A child turns a toy generator with this crank, in either direction. Distances run outward from the tip of the gearbox's shaft. The shaft is 5.4 mm across and 3.7 mm over two flats, 8.4 mm long, with a 1.35 mm pilot hole in its end for a 1.7 × 8 mm screw. Round it stands a fixed ABS bush with a 9.2 mm bore, bearing over its last 3 mm and ending at 9.8 mm. Other fixed parts end 2.8 mm short of the tip, and the swinging arm must clear them by more than 12 mm. The handle's steel pin, with a tip 2.4 mm thick and 5.5 mm long, sits 30 mm off the axis. Turning torque is limited to 0.12 N·m, but the handle may be pushed with 20 N along the arm or the shaft. It runs without grease; 50,000 are needed a year.

The hub has to be a bearing as well as a drive, so I mould the crank in acetal, which runs dry in ABS. The hub is 9 mm across and 17.2 mm long. That puts the arm 13 mm behind the fixed parts and 0.4 mm off the bush.

Its socket takes 7 mm of the shaft. Only the inner 3 mm grips, 0.04 mm tight; the mouth is wider and easy to start. At 0.12 N·m those 3 mm of flat press with about 16 MPa. The screw sits on a 2 mm floor at the bottom of a well and holds the crank against a pull.

The arm is 5 mm thick and tapers from 12 to 8 mm. A pocket in its front face leaves a 2 mm floor and rims of about 1.7 mm, so the walls cool evenly. A 1 mm boss lengthens the pin's hole to 6 mm and keeps the turning handle off the arm. The hole is 2.36 mm, for a press fit.

The model, in CadQuery:

```python
"""Crank. The mouth of its socket is at z = 0 and the tip of the shaft at z = 7; z runs outward."""

import math
import cadquery as cq

DRAFT = 1
BORE_DRAFT = 0.5
LEAD_IN = 0.3
FINE_CLEAR = 2
BOLT_L = 25
BOX_HALF = 9.4
SHAFT_D, SHAFT_AF, SHAFT_END = 5.4, 3.7, 18.4  # TT output shaft
ROOM_R = 0.7
CRANK_R = 30
CRANK_END_D = 8
FINGER_GAP = 13  # from the arm to all that it passes; EN 71-1 asks for more than 12 at a starting handle
HUB_D, SOCKET_BOSS_D, SOCKET_L, SOCKET_GRIP, SOCKET_TIGHT = 12, 9, 7, 3, 0.04
ARM_T, ARM_RIM, POCKET_FROM, POCKET_TO = 5, 1.8, 9.6, 24.5
CRANK_FLOOR, CRANK_RECESS_D, CRANK_BOSS_D, CRANK_BOSS_H = 2, 5.4, 6, 1
GRIP_TIP_HOLE = 2.36
CRANK_AT = SHAFT_END - SOCKET_L
HUB_L = BOLT_L - BOX_HALF + FINGER_GAP - CRANK_AT
CRANK_BACK = HUB_L + ARM_T


def drafted(height, angle):
    """How far a face with that draft leans over that height."""
    return height * math.tan(math.radians(angle))


def loft_between(lower, upper):
    """The solid with straight sides between two outlines."""
    return cq.Workplane(obj=cq.Solid.makeLoft([lower.val(), upper.val()], True))


def cored_holes(places, diameter, start, depth):
    """Holes from the height start along z, of that diameter at their far end and wider at their mouth by the draft."""
    length = abs(depth)
    hole = cq.Solid.makeCone(
        diameter / 2,
        diameter / 2 + drafted(length, BORE_DRAFT),
        length,
        cq.Vector(0, 0, start + depth),
        cq.Vector(0, 0, -depth),
    )
    return cq.Workplane("XY").pushPoints(places).eachpoint(lambda place: hole.moved(place))


def double_d(diameter, flats, height=0):
    """A circle with two flats, which face y."""
    r, y = diameter / 2, flats / 2
    x = math.sqrt(r**2 - y**2)
    return (
        cq.Workplane("XY", origin=(0, 0, height))
        .moveTo(x, -y)
        .threePointArc((r, 0), (x, y))
        .lineTo(-x, y)
        .threePointArc((-r, 0), (-x, -y))
        .close()
    )


def crank_outline(height, inset, start=0, end=CRANK_R):
    """The tapered arm between two places along it, drawn in by inset."""
    radius = [(HUB_D + (CRANK_END_D - HUB_D) * x / CRANK_R) / 2 - inset for x in (start, end)]
    lean = (radius[0] - radius[1]) / (end - start)
    near, far = ((x + r * lean, r * math.sqrt(1 - lean**2)) for x, r in zip((start, end), radius))
    return (
        cq.Workplane("XY", origin=(0, 0, height))
        .moveTo(*near)
        .threePointArc((start - radius[0], 0), (near[0], -near[1]))
        .lineTo(far[0], -far[1])
        .threePointArc((end + radius[1], 0), far)
        .close()
    )


def screw_well():
    """The well in the crank's hub down to its screw; it widens in the arm, to keep the walls even."""
    return (
        cored_holes([(0, 0)], HUB_D - 2 * ARM_RIM, CRANK_BACK, CRANK_FLOOR - ARM_T)
        .faces("<Z")
        .edges()
        .fillet(ROOM_R)
        .union(cored_holes([(0, 0)], CRANK_RECESS_D, CRANK_BACK, SOCKET_L + CRANK_FLOOR - CRANK_BACK))
    )


arm = loft_between(crank_outline(HUB_L, drafted(ARM_T, DRAFT)), crank_outline(CRANK_BACK, 0))

# The hub is a journal in the fixed bush
hub = (
    cq.Workplane(obj=cq.Solid.makeCone(SOCKET_BOSS_D / 2 - drafted(HUB_L, BORE_DRAFT), SOCKET_BOSS_D / 2, HUB_L))
    .faces("<Z")
    .edges()
    .chamfer(LEAD_IN)
)
boss = cq.Workplane("XY", origin=(CRANK_R, 0, CRANK_BACK)).circle(CRANK_BOSS_D / 2).extrude(CRANK_BOSS_H)

pocket = (
    crank_outline(HUB_L, ARM_RIM, POCKET_FROM, POCKET_TO)
    .extrude(ARM_T - CRANK_FLOOR)
    .faces(">Z")
    .edges()
    .fillet(ROOM_R)
)

# Socket for the TT output shaft, 5.4 across and 3.7 over the flats
grip = double_d(SHAFT_D - SOCKET_TIGHT, SHAFT_AF - SOCKET_TIGHT).extrude(SOCKET_L)
widening = 2 * drafted(SOCKET_L - SOCKET_GRIP, DRAFT)
mouth = loft_between(
    double_d(SHAFT_D + widening, SHAFT_AF + widening),
    double_d(SHAFT_D, SHAFT_AF, SOCKET_L - SOCKET_GRIP),
)

crank = (
    arm.union(hub)
    .union(boss)
    .cut(pocket)
    .cut(grip)
    .cut(mouth)
    .edges(cq.selectors.BoxSelector((-3, -3, -0.1), (3, 3, 0.1), boundingbox=True))
    .chamfer(LEAD_IN)
    .cut(screw_well())
)

result = (
    crank.copyWorkplane(cq.Workplane("XY", origin=(0, 0, CRANK_BACK + CRANK_BOSS_H)))
    .pushPoints([(0, 0)])
    .hole(FINE_CLEAR)
    .pushPoints([(CRANK_R, 0)])
    .cskHole(GRIP_TIP_HOLE, GRIP_TIP_HOLE + LEAD_IN, 90)
)
```
